Two battery sleeves lie side by side in the stern of an underwater drone. The wedge-shaped spaces between them, above and below, are free for buoyancy.

Requirements, from the plane through both sleeves' axes:
- Sleeves: 97 mm outside diameter, axes 100 mm apart, 134 mm long.
- Webs join the sleeves up to 10 mm above the plane and 14 mm below it.
- Nothing may stand out beyond the sleeves' tops and bottoms, 48.5 mm from the plane; other parts lie on top.
- Usable length from the sleeves' rear end: 127 mm above, where a cable rises, and 80 mm below, where a hand must reach a valve.
- All pieces alike, for 20 drones a year; together they give at least 1.4 N of net lift in sea water.
- 10 bar at depth.

One shape has to serve two spaces of different length, so the wedge is cut into slices. At 25 mm each, five fill 125 of the 127 mm above, and three fill 75 of the 80 mm below.

A slice is 64 mm wide along its flat outer edge, which ends level with the sleeves. Its flanks are arcs of 48.6 mm radius, 0.1 mm off the sleeves for glue. The root stops 24 mm from the plane, clear of the webs, and is still about 15 mm wide. Further in it would thin to 7 mm or less at the webs.

The section is about 940 mm², so a slice holds 23 cm³. In foam of 0.2 g/cm³ that lifts 23.4 × 0.825 = 19 g, or 0.19 N.

The foam is rigid and closed-cell, for 20 bar. The profile is the same through the thickness, so a router cuts the slices side by side from 25 mm sheet. They must not be cut by laser: such foam is mostly PVC or polyurethane, which chars and gives off poisonous fumes. A long wedge would have to be shaped from block.

The part in build123d (millimetres):

```python
"""Wedge float. A slice of the wedge between the sleeves; y runs from the plane of their axes."""

from build123d import *

GLUE_GAP = 0.1
CELL_X = 50
CELL_D = 90
SLEEVE_PLAY = 0.5
SLEEVE_WALL = 3
SLEEVE_R = CELL_D / 2 + SLEEVE_PLAY + SLEEVE_WALL
THICK_FOAM_T = 25
WEDGE_HALF = 32
WEDGE_ROOT = 24

with BuildPart() as foam:
    with BuildSketch():
        with Locations((0, WEDGE_ROOT)):
            Rectangle(2 * WEDGE_HALF, SLEEVE_R - WEDGE_ROOT, align=(Align.CENTER, Align.MIN))
        with GridLocations(2 * CELL_X, 0, 2, 1):
            Circle(SLEEVE_R + GLUE_GAP, mode=Mode.SUBTRACT)
    extrude(amount=THICK_FOAM_T)

result = foam.part
```
